This piece keeps a tightened lashing strap from running back: it locks the ratchet wheels to the frame against 500 N m. All positions are from the spindle's axis, along the ray on which it slides. The frame's cheeks, 3 mm thick with inner faces 54 mm apart, have slots 4.9 mm wide from 14.8 to 52 mm. The upper edge of each slot, which the teeth press the piece away from, bulges by 1.5 mm over a length of 10 mm, centred 32.4 mm out: the piece goes in sideways through a slot, and dimples 1 mm high on its upper face pass there. The wheels lie outside them, 30.3 to 36.3 mm from the centre, with teeth from 19 to 24 mm radius. Further out, from 36.6 to 39.1 mm, the handle's plates push the piece back to release it. A spring of 11.5 mm outside diameter and 1 mm wire presses it inward from a fixed tab 56.5 mm out, which has an opening 7.6 mm wide and 6.1 mm high. Strap winds up to a 27 mm radius in the middle. Mud and salt get in; 100,000 a year are made.

The teeth load the pawl with 500 N m / 22 mm = 22.7 kN, half on each side, 4.8 mm from the middle of the cheek that supports it. That is 55 N m right across the pawl.

I use a flat C45 stamping 4.5 mm thick, the most that the slots allow with 0.2 mm of play a face, hardened to about 46 HRC. The weakest section lies just inside the cheeks, 15.9 mm wide, and sees about 1,020 MPa.

The wings reach 40.5 mm either side, past the handle's plates, so that these can push them. Their front edge seats 20 mm out, nearly 4 mm deep in the teeth. Between the cheeks the front is set back to 27.5 mm for the strap.

A tail 7 mm wide passes through the spring into the tab's opening and keeps both in line. Two lobes behind the body add width where there is room. Pressed dimples guide the pawl between the cheeks.

The model, in CadQuery:

```python
"""Holding pawl."""

import cadquery as cq

CORNER = 1.25
INNER = 54  # takes 50 mm webbing to EN 12195-2
HOLD_T = 4.5
HOLD_TIP = 20
HOLD_WING = 42.5
WING_Y, TONGUE_Y, TAIL_W, TAIL_END = 40.5, 26, 7, 59
HOLD_SEAT = 44  # set back, so that the pawl is wide enough beside its tail
HOLD_LOBE, LOBE_Y, LOBE_R = 49, (14, 21), 4
HOLD_FRONT, HOLD_DIMPLE = 27.5, 35.5
DIMPLE_H = 1  # a dimple's top is wider than the sheet is thick by as much
SPRING_D = 11.5
SPRING_WIRE = 1
HOLD_DIMPLE_AT = [(HOLD_DIMPLE, side * (INNER - HOLD_T - 3 * DIMPLE_H) / 2) for side in (-1, 1)]


def both_sides(half):
    """An outline's corners from those on one side of the x axis."""
    return [(x, -y) for x, y in half] + half[::-1]


def dimple(sheet, points, thickness):
    """Presses dimples into a sheet that lies about z = 0."""
    cone = cq.Solid.makeCone((thickness + 3 * DIMPLE_H) / 2, (thickness + DIMPLE_H) / 2, DIMPLE_H)
    cones = cq.Workplane("XY").pushPoints(points).eachpoint(cone)
    return sheet.union(cones.translate((0, 0, thickness / 2))).cut(cones.translate((0, 0, -thickness / 2)))


half = [(HOLD_FRONT, TONGUE_Y), (HOLD_TIP, TONGUE_Y), (HOLD_TIP, WING_Y), (HOLD_WING, WING_Y), (HOLD_WING, TONGUE_Y), (HOLD_LOBE, LOBE_Y[1]),
        (HOLD_LOBE, LOBE_Y[0]), (HOLD_SEAT, SPRING_D / 2 + SPRING_WIRE), (HOLD_SEAT, TAIL_W / 2), (TAIL_END, TAIL_W / 2)]

pawl = (
    cq.Workplane("XY", origin=(0, 0, -HOLD_T / 2))
    .polyline(both_sides(half))
    .close()
    .extrude(HOLD_T)
)
pawl = pawl.edges("|Z").filter(lambda e: abs(e.Center().x - HOLD_LOBE) > 0.1).fillet(CORNER)
pawl = pawl.edges("|Z").filter(lambda e: abs(e.Center().x - HOLD_LOBE) < 0.1).fillet(LOBE_R)

result = dimple(pawl, HOLD_DIMPLE_AT, HOLD_T)
```
